This frame holds a dark glass, 31 mm across and 2 mm thick, in the path of sunlight inside a sextant, and swings out when not wanted. Positions are from the axis of its 4.96 mm hinge pin, seen along the pin. In use the glass is centred 25 mm left and 25 mm up, and the frame rests on a flat that lies 1.5 mm up, from 7 to 18.5 mm left. Swung out clockwise, it stops on a 4.4 mm peg, 4.2 mm right and 7.8 mm down. Frames on the pin stand 3.8 mm apart, with 0.8 mm washers between. A finger knob with an M1.6 thread belongs on the top edge, at the end away from the hinge; the frames next to it have theirs at the other end. Wet, salty use; 400 a year.

The spacing leaves 3 mm for the frame, so it is cut from 3 mm C260 brass sheet, ductile enough to be burnished over a glass. The glass drops in from one side onto a ledge 0.8 mm wide and lies 0.4 mm below the surface. The rim is then rolled 0.3 mm over its edge, and no glue is needed.

The body is 38 mm wide and 44 mm high, which leaves about 3.5 mm of brass beside the glass. It stops 5° past upright. Its foot slopes by the same 5°, so it lies flat on the rest, and the glass, drawn 23 mm left and 27 mm up, comes to 25.3 and 24.9 mm.

The hinge boss is 12 mm across with a 5 mm hole. It joins the body in a hollow of 4 mm radius, which meets the peg 160° from upright. The M1.6 hole is in the top edge, 38.5 mm left of the hinge and 31 mm from the knobs of the neighbouring frames.

The part in CadQuery (millimetres):

```python
"""Index shade B, drawn with its rim already rolled over the glass.

It is cut with the seat still open, 31.1 mm across and 2.4 mm deep from the flat face at z = 0, so that the glass can drop in.
"""

import math

import cadquery as cq

SHADE_T = 3
SHADE_BOSS_R = 6
SHADE_PIN_D = 5
SQUARE_GLASS_D = 31
SHADE_GLASS_T = 2
SHADE_LEDGE = 0.75
GLASS_SUNK, BEZEL_LAP, BEZEL_W, BEZEL_DIP = 0.4, 0.3, 1, 0.1  # the rim is burnished over the glass from behind
SQUARE_LEFT, SQUARE_RIGHT, SQUARE_LOW, SQUARE_TOP, SQUARE_CORNER, SQUARE_GLASS = -42, -4, 4.5, 48.5, 15, (-23, 27)
FINGER_PINS = (-7.5, -38.5)
INDEX_LEAN = 5
INDEX_BASE = (-18.5, -6.8)
INDEX_BASE_TOP = 1.5


def square_plan():
    left = INDEX_BASE[0]
    lean = math.radians(INDEX_LEAN)
    foot = [(u * math.cos(lean) + INDEX_BASE_TOP * math.sin(lean),
             INDEX_BASE_TOP * math.cos(lean) - u * math.sin(lean)) for u in (left, 0)]  # it lies flat on the rest when the frame is in use
    return (
        cq.Workplane("XY")
        .moveTo(SQUARE_RIGHT, SQUARE_TOP)
        .lineTo(SQUARE_LEFT, SQUARE_TOP)
        .lineTo(SQUARE_LEFT, SQUARE_LOW + SQUARE_CORNER)
        .radiusArc((SQUARE_LEFT + SQUARE_CORNER, SQUARE_LOW), -SQUARE_CORNER)
        .lineTo(left - 2, SQUARE_LOW)
        .lineTo(*foot[0])
        .lineTo(*foot[1])
        .lineTo(0, SHADE_BOSS_R)
        .radiusArc((SQUARE_RIGHT, SHADE_BOSS_R - SQUARE_RIGHT), -SQUARE_RIGHT)
        .close()
    )


def disc(d, length, z=0):
    """A disc on the axis of the glass, from z up."""
    return cq.Workplane("XY", origin=(*centre, z)).circle(d / 2).extrude(length)


centre = SQUARE_GLASS
glass_d = SQUARE_GLASS_D
finger = FINGER_PINS[1]

seat = glass_d / 2 + 0.05
frame = (
    square_plan().extrude(SHADE_T)
    .union(cq.Workplane("XY").circle(SHADE_BOSS_R).extrude(SHADE_T))
    .cut(cq.Workplane("XY").circle(SHADE_PIN_D / 2).extrude(SHADE_T))
    .cut(disc(glass_d - 2 * SHADE_LEDGE, SHADE_T))
    .cut(disc(2 * seat, SHADE_GLASS_T, GLASS_SUNK))
    .cut(disc(glass_d - 2 * BEZEL_LAP, GLASS_SUNK))
    .cut(disc(2 * (seat + BEZEL_W), BEZEL_DIP))
    .cut(cq.Workplane("XZ", origin=(finger, SQUARE_TOP, SHADE_T / 2)).circle(1.6 / 2).extrude(4.2))
)

result = frame
```
